A robot picks up tools with a coupling, and this part receives one of its two 13.5 mm alignment pins at every change. It fixes where the tool sits, to within 0.02 mm. Its seat in an aluminium plate is a 22 mm bore, 25 mm deep from the coupling face, with a 15 mm hole running on to the back. Nothing may stand above that face. The second pin is 180 mm away, so the rated twist of 2,260 N m pushes this one sideways with 12.6 kN. In place, the bore must measure 13.50 mm. The air carries coolant mist. We need 400 a year.

A pin that slides in at every change would soon wear aluminium, so the plate gets a hard liner. Stainless 420 hardens and stands the mist. I turn it, harden it and grind the bore, then grind the outside on a mandrel through that bore, so that the two are concentric.

The outside is 22.05 mm, a press fit of 0.05 mm. Pressing closes the bore slightly, so I grind it to 13.51 mm. The wall is 4.3 mm. With 25 mm of length, less the chamfer and lead, 12.6 kN spreads over 22 x 23.2 mm of aluminium, about 25 MPa on average.

A 15-degree lead, 1.5 mm long, starts the bushing straight in its seat. The mouth has a 1 mm chamfer to catch the pin. The 15 mm hole behind leaves 0.7 mm of the end ring bare, enough for a drift to push a worn bushing out.

The model, in build123d:

```python
"""Round bushing."""

from build123d import *

LEAD = 0.3  # chamfer round the outside, at the coupling face
BUSHING_D = 22
BUSHING_BORE_D = 13.5
BUSHING_L = 25
BUSHING_MOUTH = 1
BUSHING_FIT_D = BUSHING_D + 0.05
BUSHING_FREE_BORE_D = BUSHING_BORE_D + 0.01  # as ground; the bore closes to its size when the bushing is pressed in
NOSE_L, NOSE_DROP = 1.5, 0.4  # the bushing's 15 degree lead: length, and drop in radius


def turned(*profile):
    """A solid of revolution about z from (radius, z) points."""
    with BuildPart() as solid:
        with BuildSketch(Plane.XZ):
            Polygon(*profile, align=None)
        revolve(axis=Axis.Z)
    return solid.part


def pressed_outside(d, length, top_chamfer):
    """The outside of a piece that is pressed in, from its face at z = 0 to its lead."""
    r = d / 2
    return [(r - top_chamfer, 0), (r, -top_chamfer), (r, NOSE_L - length), (r - NOSE_DROP, -length)]


r = BUSHING_FREE_BORE_D / 2
with BuildPart() as bushing:
    add(turned(*pressed_outside(BUSHING_FIT_D, BUSHING_L, LEAD), (r, -BUSHING_L), (r, -BUSHING_MOUTH), (r + BUSHING_MOUTH, 0)))

result = bushing.part
```
